- Front plate of a guided air cylinder; the customer's tooling bolts flat against it.
- Datum: centre of the tooling face, depths behind it.
- Two guide rods, 19.93 mm across with their chrome, stand 43 mm either side, with their ends at 9.5 mm. M10 bolts hold them, heads 19 mm across and 6 high. The plate is bolted up with the rods in the cylinder's bushes, and must let the bushes set their pitch.
- A 16 mm piston rod ends at 12 mm on the centre, held by an M8 bolt with a 20 mm flange and a 6 mm head. It must find its own centre.
- Tooling: four M8 on 104 x 30 mm and two 4 H7 dowels 50 mm apart.
- Nothing may stand out of the tooling face.
- In every full-load stop at the outer end of the stroke, the centre bolt pulls 3.2 kN against the tooling's threads.
- Indoor air. 8,000 a year.

Bending in the stops decides the material. With the tooling held at its outer threads, 3,200 x 104/4 N·mm on about 514 mm³ beside the centre counterbore gives 162 MPa at each stroke. C45 stands that for long; common aluminium does not. The plate is flat bar, 12 x 118 x 44 mm, milled from both faces and nickel plated against rust.

- Counterbores of 22.6 mm sink the guide bolts by 1 mm and the centre bolt by 2.
- The guide rods enter 20 mm seats, 2.5 mm deep, which pilot them. Once plated, the seats leave 0.06 to 0.08 mm of play, so the bushes set the pitch before the bolts are tightened.
- The centre hole is 9 mm for an M8 bolt, so the piston rod can shift before it is tightened.
- One dowel hole is widened to a slot along the line of the two, so both pins go in despite small errors in pitch. The slot is 3 mm deep and the hole is round below it, so the pin there may stand out of the tooling by 3 mm at most.
- Dowel holes are cut at 4.01 mm; 0.005 mm of nickel brings them to 4 H7.

CAD program (OpenSCAD, mm):

```openscad
// Plate. x runs across the cylinder; z = 0 is the tooling face and z = PLATE_T looks at the body.

$fn = 96;
eps = 0.01;

GUIDE_PITCH = 86;
EDGE = 0.3;  // broken edges
M8 = 8;
THREAD_MOUTH = 0.4;  // countersink beyond the thread's radius
GUIDE_D = 20;
DOWEL_D = 4;  // H7, for ISO 2338 pins
DOWEL_PITCH = 50;
DOWEL_SLOT_L = 4.5;
DOWEL_SLOT_DEEP = 3;
PLATE_T = 12;
PLATE_W = 118;
PLATE_H = 44;
PLATE_PATTERN = [104, 30];
PLATE_NICKEL = 0.005;
PLATE_DOWEL_D = DOWEL_D + 2 * PLATE_NICKEL;  // holes and slot before plating, which closes them to 4 H7 for ISO 2338 pins
PLATE_CBORE_D = 22.6;
GUIDE_CBORE_DEEP = 7;
CENTRE_CBORE_DEEP = 8;
GUIDE_HOLE_D = 11;
CENTRE_HOLE_D = 9;  // the centre bolt floats, so that the piston rod finds its own place
ROD_SEAT_DEEP = 2.5;  // pilots the rod; its play of 0.06 to 0.08 lets the bushes set the pitch

// Places a cutter that hangs below z = 0 so that it enters from the tooling face.
module from_face() {
    mirror([0, 0, 1]) children();
}

// Places a cutter that hangs below z = 0 so that it enters from the body's side.
module from_back() {
    translate([0, 0, PLATE_T]) children();
}

module pair(pitch) {
    for (x = [-pitch / 2, pitch / 2])
        translate([x, 0, 0]) children();
}

module grid(pattern) {
    for (x = [-pattern[0] / 2, pattern[0] / 2], y = [-pattern[1] / 2, pattern[1] / 2])
        translate([x, y, 0]) children();
}

module through_hole(d) {
    translate([0, 0, -eps]) cylinder(d = d, h = PLATE_T + 2 * eps);
}

module hole_mouth(d, lead = EDGE) {
    translate([0, 0, -lead])
        cylinder(r1 = d / 2, r2 = d / 2 + lead + eps, h = lead + eps);
}

module chamfered_hole(d, deep, lead = EDGE) {
    translate([0, 0, -deep]) cylinder(d = d, h = deep + eps);
    hole_mouth(d, lead);
}

// A thread through the plate, countersunk on both faces.
module tapped_hole(d) {
    through_hole(d);
    from_face() hole_mouth(d, THREAD_MOUTH);
    from_back() hole_mouth(d, THREAD_MOUTH);
}

// Widens the far dowel hole along the line of the two, so that both pins go in.
module dowel_slot(d = DOWEL_D) {
    translate([0, 0, -DOWEL_SLOT_DEEP])
        linear_extrude(DOWEL_SLOT_DEEP + eps)
            hull() pair(DOWEL_SLOT_L - DOWEL_D) circle(d = d);
}

module outline() {
    hull() {
        square([PLATE_W - 2 * EDGE, PLATE_H], center = true);
        square([PLATE_W, PLATE_H - 2 * EDGE], center = true);
    }
}

module blank() {
    hull() {
        linear_extrude(PLATE_T) offset(delta = -EDGE) outline();
        translate([0, 0, EDGE]) linear_extrude(PLATE_T - 2 * EDGE) outline();
    }
}

module plate() {
    difference() {
        blank();

        through_hole(CENTRE_HOLE_D);
        from_face() chamfered_hole(PLATE_CBORE_D, CENTRE_CBORE_DEEP);

        pair(GUIDE_PITCH) {
            through_hole(GUIDE_HOLE_D);
            from_face() chamfered_hole(PLATE_CBORE_D, GUIDE_CBORE_DEEP);
            from_back() chamfered_hole(GUIDE_D, ROD_SEAT_DEEP);
        }

        grid(PLATE_PATTERN) tapped_hole(M8);

        pair(DOWEL_PITCH) through_hole(PLATE_DOWEL_D);
        translate([DOWEL_PITCH / 2, 0, 0]) from_face() dowel_slot(PLATE_DOWEL_D);
    }
}

plate();
```
